A thick suction hose runs along an excavator's arm through two large hoops, one on the boom and one on the stick. Each hoop needs a foot by which it can be taken off.

The hoop is 316 stainless tube, 35 outside. Its two ends meet at the middle of the foot, and the tube lies across the arm's length. The arm's side is a flat steel wall, 12 thick, with water behind it and no access from inside.

Loads: 2 kN of hose weight, 300 out from the arm's side; and 1 kN of drag along the arm at the hoop's far end, 1,410 from the foot's middle.

The hoop is bare, since the hose rubs on it. Sea water. The arm is painted structural steel; the boom carries two aluminium anodes and the stick one. Four a year, all alike.

The foot is 316 like the tube, so hoop and foot are welded like to like and need no paint for the hose to rub off. Against the arm's steel they are the nobler metal, and in sea water they would eat it at the threads and wherever its paint is scratched. The anodes on boom and stick prevent that, as long as they are renewed before they are used up. It is a laser-cut plate, 260 × 140 × 25, with corners rounded to 15 and four drilled holes.

The wall can't be reached from behind, so four M12 screws go into threads in it, through 13.5 holes. They stand 200 apart along the arm and 90 across. Drag at the hoop's end twists the foot with 1.41 kN·m; at 110 from the middle that is 1.41 / (4 × 0.11) = 3.2 kN of shear per screw. The hose's weight tips it with 0.6 kN·m, or 0.6 / (2 × 0.09) = 3.3 kN of pull in each of two screws. Both are small for M12.

The tube crosses the middle of the plate and leaves the screw heads free on both sides.

The part in build123d (millimetres):

```python
"""Hoop pad."""

from build123d import *

def grid(xs, ys):
    return [(x, y) for x in xs for y in ys]


def either(size, middle=0):
    return (middle - size, middle + size)


CLEAR = {3: 3.4, 5: 5.5, 6: 6.6, 8: 9, 10: 11, 12: 13.5, 16: 17.5, 20: 22}
PAD_SIZE, PAD_T, PAD_SCREWS = (260, 140), 25, grid(either(100), either(45))


def holes(diameter, places, origin=(0, 0)):
    """Round holes in the open sketch."""
    with Locations(*[(origin[0] + place[0], origin[1] + place[1]) for place in places]):
        Circle(diameter / 2, mode=Mode.SUBTRACT)


with BuildPart() as pad:
    with BuildSketch():
        RectangleRounded(*PAD_SIZE, 15)
        holes(CLEAR[12], PAD_SCREWS)
    extrude(amount=PAD_T)

result = pad.part
```
